Eight of these uprights hold the shelves of a service cart apart; the yearly need is 160,000.

- The facing corners of two shelves are 271 mm apart, and their spacing depends on this part.
- A plug enters 41 mm into each end. Its body is a flat oval of 28.4 x 46.4 mm, with crush ribs reaching 29.3 x 47.3 mm.
- An ST5.5 screw enters each plug from the cart's outer side, on a broad face, 26 mm from the end.
- The corner above has an opening of 30.5 x 48.5 mm. The upright must bear on the material round it.
- Loads: 510 N down, 50 N sideways across the broad faces with both ends held, and 150 N of pull through one screw.
- It is in plain sight and is wiped daily with detergent.
- Eight together should stay under 1.5 kg.

One constant section with square ends suits an extrusion, sawn to 271 mm. Aluminium 6063-T6, anodised, stands the washing and keeps eight posts to 1.2 kg.

The bore is 29 x 47 mm, so the plug's ribs grip by 0.3 mm. The outside follows from the seat. With a 1.5 mm wall the tube is 32 x 50 mm and overlaps the 30.5 mm opening by 0.75 mm a side. A 1 mm wall would leave 0.25 mm. Round the oval that seat is about 100 mm², so 510 N bears with 5 MPa on the shelf.

Bending is slight: 50 x 271 / 2 = 6,800 N·mm over a section modulus of 1,830 mm³ is 4 MPa.

Two 5.8 mm holes, drilled in one broad face 26 mm from either end, clear the screws. They lie symmetrically, so the post can go in either end up.

The part in CadQuery (millimetres):

```python
"""Post."""

import cadquery as cq

shelf_pitch = 323
post_w, post_d = 32, 50
post_wall = 1.5
bore_w = post_w - 2 * post_wall
bore_d = post_d - 2 * post_wall
block_h = 52
wall = 3
post_l = shelf_pitch - block_h
plug_step = block_h / 4
screw_z = 2 * plug_step
screw_hole_d = 5.8

# In the broad face toward the cart's outer side
screw_holes = (
    cq.Workplane("YZ")
    .workplane(offset=bore_w / 2 - 2)
    .pushPoints([(0, screw_z), (0, post_l - screw_z)])
    .circle(screw_hole_d / 2)
    .extrude(3 * wall)
)

post = (
    cq.Workplane("XY")
    .slot2D(post_d, post_w, 90)
    .slot2D(bore_d, bore_w, 90)
    .extrude(post_l)
    .cut(screw_holes)
)

result = post
```
